The rear end of a small motor needs a part that closes the frame, holds the rear bearing and carries the encoder. Datum: the frame's rear face, rearward positive; angles seen from the rear, from horizontal.

- Frame: 60 mm square with relieved corners, bore 55 JS6. Resin inside ends at -2.9. An earth screw, head 5.6 mm, lies at 60° on a 30 mm radius, its top at -0.8.
- Bearing 30 x 9 from -2.5 to 6.5, free to slide, pushed forward by a wave washer 1.3 mm high with 95 N. An 8 mm shaft passes on.
- Four M3 socket screws, 60 circle, at 30° and every 90°, heads below the gasket face at 4.5.
- Encoder cover: bore 54, stops at 7.5; four M3 screws, 60 circle, from 60°.
- Encoder carrier: foot at 7.5, bore 36, 3.5 deep; two M2.5 screws, 45 circle, 120° and 300°.
- Cable outlet: two M2 screws in the top flat, 7.5 either side, at 2.3.

Radial load 82 N, 80 °C. 60,000 a year.

Three centred diameters and a bearing seat on one short body suit a die-casting in A380, turned on both sides, drilled, tapped and painted.

A 54.97 mm spigot, 2.5 high, enters the frame and stops 0.4 mm before the resin. It is relieved at the earth screw, whose head would otherwise touch it. The bearing bore is 30.01 mm, so the ring can slide, and its floor at 7.8 leaves the washer its 1.3 mm. The shaft hole is 9 mm.

Rearward the body steps from the gasket face to a deck of 53.97 mm for the cover and a hub of 35.97 mm for the encoder carrier. Tie-screw heads lie in sinks 3.1 mm deep. Only 1.4 mm of metal is left under them, but it rests directly on the frame.

Pockets from the front leave about 3 mm round the bearing and 2.5 mm under the deck. Two of the six ribs are 6 mm wide, for the carrier's screws.

CAD program (CadQuery, mm):

```python
"""Rear bracket."""

import math
import cadquery as cq

SIZE = 60
BOLT_CIRCLE = 70
RELIEF_R = 5.5  # room for the mounting screws
SHOULDER_R = 3
BRACKET_Z = 85.5
GASKET_Z = 90
DRAFT = 1
CORE_DRAFT = 3
LEAD_IN = 0.3
SPIGOT_H = 2.5
SPIGOT_PLAY = 0.03
CLEAR = {2: 2.4, 2.5: 2.9, 3: 3.4}
TAP_DRILL = {2: 1.6, 2.5: 2.05, 3: 2.5}
PITCH = {2: 0.4, 2.5: 0.45, 3: 0.5}
DRILL_POINT = 140
LOBE_CIRCLE = 60  # one screw in each of the section's eight lobes
TIE_ANGLE = 30
COVER_SCREW_ANGLE = 60
REAR_BEARING = (10, 30, 9, 16.4)  # 6200, sliding
SEAT_PLAY = 0.01  # H7 in the housings
WAVE_H = 1.3
RIB_W, SCREW_RIB_W, POCKET_CORNER, FLOOR_ROUND = 2, 6, 1.5, 0.8
STATOR_OD = 55
BRACKET_T = GASKET_Z - BRACKET_Z
DECK_D, DECK_H = 54, 3  # the spigot for the cover
HUB_D, HUB_H, HUB_HOLE = 36, 3, 9
BRACKET_POCKET = (18, 24.6, 5)  # inner and outer radius, floor
BRACKET_RIBS = (0, 60, 180, 240)
TIE_BORE = 5.8
TIE_SINK = 3.1
EARTH_RELIEF, EARTH_ROOF = 7, 0.5  # the spigot clears the earth screw
CARRIER_SCREW_CIRCLE, CARRIER_SCREW_ANGLE = 45, 120
OUTLET_SCREW_X, OUTLET_SCREW_Z, OUTLET_THREAD = 7.5, 87.8, 4.2


def polar(radius, angle):
    return radius * math.cos(math.radians(angle)), radius * math.sin(math.radians(angle))


def circle_of(diameter, count, start):
    return [polar(diameter / 2, start + 360 * k / count) for k in range(count)]


def slope(angle):
    return math.tan(math.radians(angle))


BOLTS = circle_of(BOLT_CIRCLE, 4, 45)
TIES = circle_of(LOBE_CIRCLE, 4, TIE_ANGLE)
COVER_SCREWS = circle_of(LOBE_CIRCLE, 4, COVER_SCREW_ANGLE)
CARRIER_SCREWS = circle_of(CARRIER_SCREW_CIRCLE, 2, CARRIER_SCREW_ANGLE)
EARTH = COVER_SCREWS[0]
LOBE = BOLTS[0][0] - RELIEF_R  # half the width of a flat of the body
SPIGOT_D = STATOR_OD - SPIGOT_PLAY


def turned(points):
    """The solid turned about z, from (radius, z) corners."""
    return cq.Workplane("XZ").polyline(points).close().revolve(360, (0, 0, 0), (0, 1, 0))


def drill_depth(d, thread):
    return thread + 3 * PITCH[d]


def tapped_hole(d, thread):
    """A blind hole that goes down from z = 0: the thread, the tap drill's run-out and its point."""
    r, deep = TAP_DRILL[d] / 2, drill_depth(d, thread)
    return turned([(0, 0), (d / 2, 0), (d / 2, -thread), (r, -thread), (r, -deep), (0, -deep - r / slope(DRILL_POINT / 2))])


def body_outline():
    """The square section with its corners relieved."""
    inside = LOBE + 1
    return (
        cq.Sketch()
        .rect(SIZE, SIZE)
        .rarray(2 * LOBE + SIZE, 2 * LOBE + SIZE, 2, 2)
        .rect(SIZE, SIZE, mode="s")
        .reset()
        .vertices(cq.selectors.BoxSelector((-inside, -inside, -1), (inside, inside, 1)))
        .fillet(RELIEF_R)
        .reset()
        .vertices(">X or <X or >Y or <Y")
        .fillet(SHOULDER_R)
        .reset()
    )


def pockets(inner, outer, ribs):
    """A ring divided by ribs, each given as (angle, width)."""
    ring = cq.Sketch().circle(outer).circle(inner, mode="s")
    for angle, width in ribs:
        ring = ring.push([polar(outer, angle)]).rect(outer, width, angle, mode="s").reset()
    return ring.vertices().fillet(POCKET_CORNER).reset()


def bracket_pockets():
    inner, outer, floor = BRACKET_POCKET
    ribs = [(CARRIER_SCREW_ANGLE + 180 * k, SCREW_RIB_W) for k in range(2)] + [(angle, RIB_W) for angle in BRACKET_RIBS]
    return (
        cq.Workplane("XY", origin=(0, 0, -SPIGOT_H - 1))
        .placeSketch(pockets(inner, outer, ribs))
        .extrude(floor + SPIGOT_H + 1, taper=CORE_DRAFT)
        .faces(">Z")
        .edges()
        .fillet(FLOOR_ROUND)
    )


def earth_relief():
    return (
        cq.Workplane("XY", origin=(0, 0, -SPIGOT_H - 1))
        .moveTo(*EARTH)
        .circle(EARTH_RELIEF / 2)
        .extrude(SPIGOT_H + 1 - EARTH_ROOF, taper=CORE_DRAFT)
    )


def bracket_body():
    """The drafted plate, widest at its top."""
    return (
        cq.Workplane("XY")
        .placeSketch(body_outline())
        .extrude(BRACKET_T, taper=DRAFT)
        .rotate((0, 0, 0), (1, 0, 0), 180)
        .translate((0, 0, BRACKET_T))
    )


BRACKET_DECK = BRACKET_T + DECK_H
BRACKET_FLOOR = REAR_BEARING[2] + WAVE_H - SPIGOT_H  # where the wave washer bears

seat = (REAR_BEARING[1] + SEAT_PLAY) / 2
spigot = cq.Workplane("XY").circle(SPIGOT_D / 2).extrude(-SPIGOT_H).faces("<Z").edges().chamfer(LEAD_IN)
deck = (
    cq.Workplane("XY", origin=(0, 0, BRACKET_T))
    .circle((DECK_D - SPIGOT_PLAY) / 2)
    .extrude(DECK_H)
    .faces(">Z")
    .edges()
    .chamfer(LEAD_IN)
)
hub = (
    cq.Workplane("XY", origin=(0, 0, BRACKET_DECK))
    .circle((HUB_D - SPIGOT_PLAY) / 2)
    .extrude(HUB_H)
    .faces(">Z")
    .edges()
    .chamfer(LEAD_IN)
)
bearing_seat = turned([(0, -SPIGOT_H), (seat + LEAD_IN, -SPIGOT_H), (seat, LEAD_IN - SPIGOT_H), (seat, BRACKET_FLOOR), (0, BRACKET_FLOOR)])

bracket = (
    bracket_body()
    .union(spigot)
    .union(deck)
    .union(hub)
    .cut(bracket_pockets())
    .cut(earth_relief())
    .cut(bearing_seat)
    .copyWorkplane(cq.Workplane("XY", origin=(0, 0, BRACKET_DECK + HUB_H)))
    .pushPoints([(0, 0)])
    .hole(HUB_HOLE)
    .pushPoints(COVER_SCREWS)
    .hole(3)
    .pushPoints(CARRIER_SCREWS)
    .hole(2.5)
    .copyWorkplane(cq.Workplane("XY", origin=(0, 0, BRACKET_T)))
    .pushPoints(TIES)
    .cboreHole(CLEAR[3], TIE_BORE, TIE_SINK)
)
outlet_screw = tapped_hole(2, OUTLET_THREAD).rotate((0, 0, 0), (1, 0, 0), -90)
for side in (-1, 1):
    bracket = bracket.cut(outlet_screw.translate((side * OUTLET_SCREW_X, SIZE / 2, OUTLET_SCREW_Z - BRACKET_Z)))

result = bracket
```
